- Two of these carry the ends of two terminal blocks, one above the other, and tie them to the floor of a power supply. 2,000 a year.
- Datum: x forward from the terminal board's front face, y from the axis of the blocks' ear screws, z from the case underside.
- Floor: upper face at z 1.9; one M3 screw comes up through it at x −10, y 0.
- Blocks: M3 ear screws from the front at z 34 and 20. The ears' rear faces are at x 1.52. The block bodies lie on the board and start 5.4 mm to one side of the ear screws.
- Terminal board: one M3 screw through it at y 1, z 47.5. The board has 4.5 mm holes behind the ear screws. Its lower edge is nowhere below z 5.
- A heat sink begins at x −20.
- Installers tighten the terminals to 1.2 N·m. With ears 72 mm apart, that is 17 N up or down on each bracket.

The ears leave exactly 1.52 mm in front of the board, and that sets the sheet. In that thickness steel is three times as stiff as aluminium, so I use galvanised DX51D, punched and folded once into an L.

The upright is 9 mm wide, which clears the block bodies by 0.9 mm. It rises to z 51.5, past the board screw. The foot, 16 mm long over the bend, runs back under the board and stops 5.5 mm short of the heat sink.

The ear and floor screws are driven from one side only, so their three holes are 4.4 mm for clinch nuts. The nuts behind the ears project into the board's own holes. The board screw has a plain 3.4 mm hole.

The foot is the weakest place. 17 N at the ears' rear faces, 11.5 mm from the floor screw, gives 196 N·mm. At the nut hole 4.6 mm of width is left, with a section modulus of 1.77 mm³, so the stress is about 110 MPa, which is modest for mild steel.

CAD program (FreeCAD, mm):

```python
"""Bracket."""

import math

import FreeCAD as App
import Part
from FreeCAD import Vector

FLOOR = 1.9  # chassis sheet
CLEAR = 3.4
CLINCH_M3 = 4.4
TERMINAL_X = 62  # front of the terminal board, here x = 0; this and FOOT_X are measured from the middle of the case
ROWS = [34, 20]
BRACKET_T, BRACKET_W, BRACKET_TOP, BRACKET_FOOT, BRACKET_HOLE, FOOT_X = 1.52, 9, 51.5, 16, (1, 47.5), 52
X = Vector(1, 0, 0)
Z = Vector(0, 0, 1)


def at(x, z):
    """Point of the side profile."""
    return Vector(x, -BRACKET_W / 2, z)


# Side profile: foot, square bend and leg
t = BRACKET_T
heel = BRACKET_T - BRACKET_FOOT
bend_x, bend_z = -t, FLOOR + 2 * t
c = math.sqrt(0.5)

outer_bend = Part.Arc(
    at(bend_x, FLOOR),
    at(bend_x + 2 * t * c, bend_z - 2 * t * c),
    at(t, bend_z),
)
inner_bend = Part.Arc(
    at(0, bend_z),
    at(bend_x + t * c, bend_z - t * c),
    at(bend_x, FLOOR + t),
)
profile = Part.Wire([
    Part.LineSegment(at(heel, FLOOR), at(bend_x, FLOOR)).toShape(),
    outer_bend.toShape(),
    Part.LineSegment(at(t, bend_z), at(t, BRACKET_TOP)).toShape(),
    Part.LineSegment(at(t, BRACKET_TOP), at(0, BRACKET_TOP)).toShape(),
    Part.LineSegment(at(0, BRACKET_TOP), at(0, bend_z)).toShape(),
    inner_bend.toShape(),
    Part.LineSegment(at(bend_x, FLOOR + t), at(heel, FLOOR + t)).toShape(),
    Part.LineSegment(at(heel, FLOOR + t), at(heel, FLOOR)).toShape(),
])
bracket = Part.Face(profile).extrude(Vector(0, BRACKET_W, 0))

# Holes, each drilled from one sheet thickness before the sheet to one beyond it
holes = [Part.makeCylinder(CLINCH_M3 / 2, 3 * t, Vector(FOOT_X - TERMINAL_X, 0, FLOOR - t), Z)]
holes += [Part.makeCylinder(CLINCH_M3 / 2, 3 * t, Vector(-t, 0, z), X) for z in ROWS]
holes.append(Part.makeCylinder(CLEAR / 2, 3 * t, Vector(-t, *BRACKET_HOLE), X))

result = bracket.cut(holes)
Part.show(result)
```
